A notched shaft bars the trip latch of a circuit breaker. Turned by 20°, it lets the latch through and the breaker opens. Axial positions count from the front plate's front face, rearward.
- Bearings, 12 mm bore: 23 to 32 and 81 to 89. Ahead of the first, its sleeve is bored 15, and its flange reaches to −3.
- Latch: 12 thick, from 49 to 61. Its rim passes 0.3 short of the shaft's axis and presses with 140 N.
- Three releases turn the shaft the same way: a coil pushing left, 20 above the axis at −13, 55 N; a hand link pushing right, 25 below at −7; an overcurrent coil pushing right, 21 below at 18, 40 N. The last is behind the 5 mm plate, which has a 21 mm window 24 below the axis and 5 to its left.
- Return spring: 12 to 29 N, 12 below the axis at −19.
- 10,000 operations; 1,500 shafts a year.

Three releases push at three places, one of them behind the plate. Shaft, paddle and finger in one investment casting avoid joints that could work loose. The steel is 42CrMo4, hardened; journal and notch are ground.

The notch takes away half of the 12 mm shaft over the latch's width, with 1 mm to spare each side. Small reliefs at its ends let the grinding wheel run out. The half-round that remains carries 140 N over a 57 mm span: 2 N m on 41 mm³ about its weaker axis, so 50 MPa at most.

The paddle is 16 mm wide and 4 thick. It reaches 25 mm above the axis and 29 below, with a hole for the spring. From its lower end a 12 mm wide finger runs through the window, 4 mm past the overcurrent coil's axis.

Friction takes about 140 x 0.15 x 6 mm = 0.13 N m under the latch and as much again in the bearings, and the spring 0.35 at most: 0.6 N m together. The weaker coil gives 40 N x 21 mm = 0.84 N m.

The model, in CadQuery:

```python
"""Trip half shaft. Its finger reaches through the front plate to the overcurrent release.

The shaft lies along z, which runs toward the front; z = 0 is 57 behind the front plate's front face.
The sizes named _Y, REAR_FACE, TRIP_NOTCH and TRIP_JOURNAL count from the same zero, but rearward.
"""

import cadquery as cq

RUNNING = 0.04
ROOT_R = 0.5
CAST_R = 1
CIRCLIPS, CIRCLIP_W = {12: (11.5, 15, 1), 14: (13.4, 17.6, 1), 16: (15.2, 20, 1)}, 1.1  # DIN 471, by shaft: groove, outside, thick
PLATE_T = 5
FRONT_PLATE_Y = -52
REAR_PLATE_Y = 24
REAR_FACE = REAR_PLATE_Y + PLATE_T
HALF_D = 12
TRIP_LATCH_T = 12
TRIP_LATCH_Y = 4
TRIP_NOTCH = (TRIP_LATCH_Y - TRIP_LATCH_T - 1, TRIP_LATCH_Y + 1)
TRIP_JOURNAL = (-34, REAR_FACE + 6)
HALF_CLIP_Y = REAR_FACE + 3.1
PADDLE_FLAT = 4
PADDLE_W = 16
PADDLE_T = 4
PADDLE_Y = -69
PADDLE_ARMS, PADDLE_HOOK, PADDLE_BOSS, FINGER_W = (25, 29), 12, 16, 12
HALF_COLLAR, HALF_NECK, NOTCH_RELIEF = 14, (10.6, 2), (2.5, 0.3)  # run-outs for the grinding wheel: across and wide; wide and deep
SOLENOID_AXIS = 13

finger_to = -FRONT_PLATE_Y - SOLENOID_AXIS - 4

d, (neck, neck_w) = HALF_D - RUNNING, HALF_NECK
back, face = -PADDLE_Y - PADDLE_W / 2, PADDLE_W / 2 - PADDLE_Y
top, tip, finger = -PADDLE_ARMS[0], PADDLE_ARMS[1], PADDLE_ARMS[1] - FINGER_W

# The shaft up to the paddle, as an (r, z) profile
start, neck_end = -TRIP_JOURNAL[1], -TRIP_JOURNAL[0]
groove = CIRCLIPS[HALF_D][0]
shaft = (
    cq.Workplane("XZ")
    .moveTo(0, start)
    .lineTo(d / 2 - 0.5, start)
    .lineTo(d / 2, start + 0.5)
    .lineTo(d / 2, -HALF_CLIP_Y - CIRCLIP_W)
    .lineTo(groove / 2, -HALF_CLIP_Y - CIRCLIP_W)
    .lineTo(groove / 2, -HALF_CLIP_Y)
    .lineTo(d / 2, -HALF_CLIP_Y)
    .lineTo(d / 2, neck_end - neck_w)
    .lineTo(neck / 2 + ROOT_R, neck_end - neck_w)
    .tangentArcPoint((-ROOT_R, ROOT_R))
    .lineTo(neck / 2, neck_end - ROOT_R)
    .tangentArcPoint((ROOT_R, ROOT_R))
    .lineTo(HALF_COLLAR / 2, neck_end)
    .lineTo(HALF_COLLAR / 2, back - ROOT_R)
    .tangentArcPoint((ROOT_R, ROOT_R))
    .lineTo(0, back)
    .close()
    .revolve(360, (0, 0, 0), (0, 1, 0))
)

# The notch: a ground pad between two cast reliefs
wide, deep = NOTCH_RELIEF
high, low = -TRIP_NOTCH[0], -TRIP_NOTCH[1]
notch_room = (
    cq.Sketch()
    .polygon([
        (HALF_D, high + wide),
        (-deep, high + wide),
        (-deep, high + deep),
        (0, high),
        (0, low),
        (-deep, low - deep),
        (-deep, low - wide),
        (HALF_D, low - wide),
        (HALF_D, high + wide),
    ])
    .vertices("<X")
    .fillet(CAST_R)
)
shaft = shaft.cut(cq.Workplane("XZ").placeSketch(notch_room).extrude(HALF_D, both=True))

# The paddle's blade, with the finger
blade = cq.Plane(origin=(-PADDLE_FLAT, 0, 0), xDir=(0, -1, 0), normal=(-1, 0, 0))
paddle = (
    cq.Workplane(blade)
    .polyline([(top, back), (finger, back), (finger, finger_to), (tip, finger_to), (tip, face), (top, face)])
    .close()
    .extrude(PADDLE_T)
    .edges("|X")
    .edges(cq.selectors.NearestToPointSelector((-PADDLE_FLAT - PADDLE_T / 2, -finger, back)))
    .fillet(2 * CAST_R)
)

# The boss, flat where it meets the blade
boss = (
    cq.Workplane("XY", origin=(0, 0, back))
    .moveTo(-PADDLE_FLAT, PADDLE_BOSS / 2)
    .lineTo(0, PADDLE_BOSS / 2)
    .threePointArc((PADDLE_BOSS / 2, 0), (0, -PADDLE_BOSS / 2))
    .lineTo(-PADDLE_FLAT, -PADDLE_BOSS / 2)
    .close()
    .extrude(PADDLE_W)
)
paddle = (
    paddle.union(boss)
    .edges("|Z")
    .edges(cq.selectors.BoxSelector(
        (-PADDLE_FLAT - 1, -PADDLE_BOSS / 2 - 1, back),
        (-PADDLE_FLAT + 1, PADDLE_BOSS / 2 + 1, face),
    ))
    .fillet(CAST_R)
)

hook = cq.Workplane(blade).center(PADDLE_HOOK, face - 3.5).circle(3 / 2).extrude(PADDLE_T)  # the return spring's hook

result = shaft.union(paddle).cut(hook)
```
